On the right wing of a small aircraft, this flap steers in pitch and roll: it swings 30° down and 29° up against an air load of 0.045 N·m. Take the hinge axis as datum, with distances along it from the wing joint. The axis lies 1.2 mm above the flat lower skin, and the wing is 7 to 8.5 mm thick there. The wing's rear face stands 0.5 mm ahead of the axis at the lower skin and leans 18° forward. Four nylon hinges, with leaves 11 × 14 × 0.8 mm and knuckles 2.4 mm in diameter, sit at 28, 103, 178 and 253 mm. A control horn at 116 mm has a base of 14 × 18 mm and a tongue of 2.5 × 16 mm, both centred 13.5 mm behind the axis. The flap fills about 270 mm of the wing's trailing edge, and 5,000 are needed each year.

What the servo has to move should be light, so the flap is solid bead foam, steam-moulded. It continues the wing's section back to a blunt edge 3 mm thick.

Its front face leans back 18°. Together with the wing's face that opens a V of 36°, more than the 29° of upward travel. Below the axis the face starts 0.5 mm behind it; at 30° down the lower corner still clears the wing by 0.3 mm.

The hinge leaves and knuckles sink into recesses in the underside, so they don't stand in the airstream. The horn gets a flat seat on top for its base, and a slot right through the foam for its tongue, which gives glue a hold on both sides. There is also a shallow chordwise score on top.

CAD program (FreeCAD, mm):

```python
"""Right elevon, drawn in the aircraft's frame: x toward the left wing tip, y aft of the nose, z up from the chord plane.

The hinge axis starts at the wing joint, at (-166, 328, -1.8), and runs toward the right tip, swept 18.5 degrees aft.
"""

import math
import FreeCAD as App
import Part
from FreeCAD import Vector

DRAFT = 2
GLUE = 0.1
UPPER = [(0, 0), (0.02, 0.33), (0.08, 0.66), (0.18, 0.9), (0.3, 0.97), (0.45, 0.85), (0.6, 0.62), (0.8, 0.21), (0.9, 0.08), (1, 0)]
LOWER = [(0, 0), (0.02, 0.42), (0.08, 0.8), (0.22, 1)]
FLAT_FROM, FLAT_TO = 0.6, 0.87
FLAT_DEPTH = 3
HALF_EDGE = 1.5  # half of the blunt trailing edge
ROOT_X, TIP_X = 166, 432
ROOT_STATION = (ROOT_X, 147, 372, 14.5, 8, FLAT_DEPTH)
TIP_STATION = (TIP_X, 300.5, 466, 10.5, 6, FLAT_DEPTH)
HINGE_Y, HINGE_SWEEP = 328, 18.5
HINGE_GAP, HINGE_BEVEL = 0.5, 18
ELEVON_X = (168.5, 424)
ELEVON_MARK_X = 336
LEAF = (11, 14, 0.8)
KNUCKLE_D = 2.4
HINGES_U = [28 + 75 * k for k in range(4)]
HORN_U = 116
HORN_THICK = 2.5
HORN_FOOT = (5.5, 21.5)
HORN_BASE, HORN_SEAT = (14, 18, 1.5), 2  # the base is widened so that the foam bears the servo's torque
HINGE = App.Placement(Vector(ROOT_X, HINGE_Y, 0), App.Rotation(Vector(0, 0, 1), HINGE_SWEEP))
HINGE_Z = KNUCKLE_D / 2 - FLAT_DEPTH


def slope(degrees):
    return math.tan(math.radians(degrees))


def oblong(at, size, z, radius=0):
    """A rectangular outline around a point, with round corners."""
    signs = ((-1, -1), (1, -1), (1, 1), (-1, 1))
    corners = [Vector(at[0] + a * (size[0] / 2 - radius), at[1] + b * (size[1] / 2 - radius), z) for a, b in signs]
    if not radius:
        return Part.makePolygon(corners + corners[:1])
    edges = []
    arcs = [Part.makeCircle(radius, corner, Vector(0, 0, 1), start, start + 90) for corner, start in zip(corners, (180, 270, 0, 90))]
    for arc, following in zip(arcs, arcs[1:] + arcs[:1]):
        edges += [arc, Part.makeLine(arc.Vertexes[-1].Point, following.Vertexes[0].Point)]
    return Part.Wire(edges)


def drafted(at, size, floor, mouth, radius=0, draft=DRAFT):
    """A pocket on the hinge axis that has this outline at floor and widens toward mouth."""
    grow = abs(mouth - floor) * slope(draft)
    narrow = oblong(at, size, floor, radius)
    wide = oblong(at, (size[0] + 2 * grow, size[1] + 2 * grow), mouth, radius + grow if radius else 0)
    return Part.makeLoft([narrow, wide], True, True).transformed(HINGE.toMatrix())


def between(*outlines):
    """A straight-sided body through outlines that are lists of points."""
    return Part.makeLoft([Part.makePolygon([Vector(*p) for p in (*points, points[0])]) for points in outlines], True, True)


def spline(points, start, end, knots):
    """A smooth cubic curve that passes the points at these knots, with these derivatives at its ends."""
    first = points[0] + start * ((knots[1] - knots[0]) / 3)
    last = points[-1] - end * ((knots[-1] - knots[-2]) / 3)
    padded = [knots[0], *knots, knots[-1]]
    rows = [(first, 0)]
    for i in range(1, len(points) - 1):
        t0, t1, t2, t3, t4 = padded[i - 1:i + 4]
        a = (t3 - t2) ** 2 / ((t3 - t1) * (t3 - t0))
        c = (t2 - t1) ** 2 / ((t3 - t1) * (t4 - t1))
        known, ratio = rows[-1]
        pivot = 1 - a - c - a * ratio
        rows.append(((points[i] - known * a) * (1 / pivot), c / pivot))
    poles = [last, points[-1]]
    for known, ratio in reversed(rows):
        poles = [known - poles[0] * ratio, *poles]
    poles = [points[0], *poles]
    curve = Part.BSplineCurve()
    curve.buildFromPolesMultsKnots(poles, [4] + [1] * (len(knots) - 2) + [4], knots, False, 3)
    return curve.toShape()


def aerofoil(x, lead, trail, top, belly, flat):
    """The wing section at a station."""
    chord, lean = trail - lead, slope(DRAFT)
    up, aft = Vector(0, 0, 1), Vector(0, 1, 0)

    def at(along, height):
        return Vector(x, lead + along * chord, height)

    upper = [at(f, top * h + HALF_EDGE * f) for f, h in UPPER]
    lower = [*((f, -belly * h) for f, h in LOWER), (0.42, -0.42 * belly - 0.58 * flat), (FLAT_FROM, -flat)]
    heel = at(1, -HALF_EDGE) - aft * (lean * 2 * HALF_EDGE)
    rear = Part.BezierCurve()
    rear.setPoles([heel, at((1 + FLAT_TO) / 2, -flat), at(FLAT_TO, -flat)])
    return Part.Wire([
        spline(upper, (up + aft * lean) * (2.4 * top), (upper[-1] - upper[-2]) * 19, [math.sqrt(f) for f, _ in UPPER]),
        Part.makeLine(upper[-1], heel),
        rear.toShape(),
        Part.makeLine(at(FLAT_TO, -flat), at(FLAT_FROM, -flat)),
        spline([at(*p) for p in lower], (aft * lean - up) * (3 * belly), aft * (1.55 * chord), [math.sqrt(f) for f, _ in lower]),
    ])


def outer_wing():
    return Part.makeLoft([aerofoil(*ROOT_STATION), aerofoil(*TIP_STATION)], True, True)


def behind_hinge(inner, outer):
    """The elevon's extent between two chordwise ends, with its half of the V-groove."""
    outlines = []
    for rise in (-1, 16):
        ends = (inner + rise * slope(DRAFT), outer - rise * slope(DRAFT))
        ahead = (HINGE_GAP + rise * slope(HINGE_BEVEL)) / math.cos(math.radians(HINGE_SWEEP))
        front = [(x, HINGE_Y + (x - ROOT_X) * slope(HINGE_SWEEP) + ahead, rise - FLAT_DEPTH) for x in ends]
        outlines.append([*front, *((x, y + 58 - rise, z) for x, y, z in front[::-1])])
    return between(*outlines)


def hinge_seats():
    """Recesses in the underside for the hinges' leaves and knuckles, behind the hinge line."""
    width, length, thick = LEAF
    mouth, play = -FLAT_DEPTH - 1, 0.3
    return [seat for u in HINGES_U for seat in (
        drafted((u, length / 2 - 0.5), (width + play, length + 1 + 2 * play), HINGE_Z + thick / 2, mouth, radius=1),
        drafted((u, 0), (width + 4 * play, KNUCKLE_D + 2 * play), HINGE_Z + KNUCKLE_D / 2 + play, mouth - 0.2))]


def elevon_skin():
    return outer_wing().common(behind_hinge(*ELEVON_X))


def elevon_top_pockets():
    """The seat and the slot for the horn, and the chordwise score line."""
    seat_end = (sum(HORN_FOOT) + HORN_BASE[1]) / 2 + 0.3
    seat = drafted((HORN_U, seat_end / 2), (HORN_BASE[0] + 0.6, seat_end), HORN_SEAT, 8)
    slot = drafted((HORN_U, sum(HORN_FOOT) / 2), (HORN_THICK + GLUE, HORN_FOOT[1] - HORN_FOOT[0] + GLUE), -FLAT_DEPTH - 0.5, 8, draft=0.5)
    front = HINGE_Y + (ELEVON_MARK_X - ROOT_X) * slope(HINGE_SWEEP)
    score = between(*([(ELEVON_MARK_X, y, z), (ELEVON_MARK_X + 1.6, y, z + 2.5), (ELEVON_MARK_X - 1.6, y, z + 2.5)] for y, z in ((front, 3.6), (front + 50, 0.3))))
    return [seat, slot, score]


def make_left_elevon():
    part = elevon_skin()
    for pocket in (*elevon_top_pockets(), *hinge_seats()):
        part = part.cut(pocket)
    return part


left = make_left_elevon()

result = left.mirror(Vector(0, 0, 0), Vector(1, 0, 0))
Part.show(result)
```
